The breakers, contactors and terminals of a control box are wired on a bench, then go into the box as one unit. This plate carries them, about 2 kg in all, and the box's main earth point.

Datum: the plate's middle, seen from the front.
- Four M5 standoffs, 10 high, at x ±128, y ±123.
- Two device rails at y 80 and -80 and a wiring duct at y 0. Each has two M4 screws, at x -128 and 98.
- Main earth: an M6 stud at (129, 92), in good contact with the plate.
- The way in is a doorway 362 wide and 282 high, and a fixed rib behind it leaves only 271 mm of height.
- The box is closed but used outdoors, so expect condensation.
- One per box, 200 boxes a year.

The doorway decides the height: 270 mm just passes under the rib. The width is 280 mm, which puts the standoff screws' centres 12 mm from the edge.

I choose galvanised sheet rather than painted. The zinc resists condensation and still conducts, so the earth stud bonds to the plate without masking or scraping. At 1.52 mm the sheet is stiff enough for 2 kg on four standoffs, and thick enough to hold a stud pressed into a 6 mm hole.

The plate stays flat. Folded edges would add stiffness it doesn't need and use up height. The standoff holes are 5.5 mm and the six for rails and duct 4.5 mm, all plain clearance holes. The corners are rounded to 4 mm, kinder to wires and hands. One laser program cuts everything.

The part in FreeCAD (millimetres):

```python
"""Mounting plate."""

import FreeCAD as App
import Part
from FreeCAD import Vector

CLEAR = {3: 3.4, 4: 4.5, 5: 5.5, 6: 6.6, 8: 9, 10: 11}  # clearance holes by thread
PANEL_W = 280
PANEL_H = 270
PANEL_T = 1.52
RAIL_X = -15
RAIL_ROWS = 160
RAIL_HOLES = 226
EARTH_SPOT = (129, 92)
CLINCH_STUD_D = 6
PANEL_SCREW_GRID = (PANEL_W - 24, PANEL_H - 24, 2, 2)


def grid_spots(step_x, step_y, count_x, count_y):
    return [((i - (count_x - 1) / 2) * step_x, (j - (count_y - 1) / 2) * step_y) for i in range(count_x) for j in range(count_y)]


RAIL_HOLE_SPOTS = [(RAIL_X + x, y) for x, y in grid_spots(RAIL_HOLES, RAIL_ROWS / 2, 2, 3)]  # two rails and the duct between them


def hole(spot, diameter):
    return Part.makeCylinder(diameter / 2, PANEL_T + 2, Vector(spot[0], spot[1], -PANEL_T - 1))


plate = Part.makeBox(PANEL_W, PANEL_H, PANEL_T, Vector(-PANEL_W / 2, -PANEL_H / 2, -PANEL_T))
plate = plate.makeFillet(4, [e for e in plate.Edges if e.BoundBox.ZLength > PANEL_T / 2])

holes = [hole(spot, CLEAR[5]) for spot in grid_spots(*PANEL_SCREW_GRID)]
holes += [hole(spot, CLEAR[4]) for spot in RAIL_HOLE_SPOTS]
holes.append(hole(EARTH_SPOT, CLINCH_STUD_D))

result = plate.cut(Part.makeCompound(holes))
Part.show(result)
```
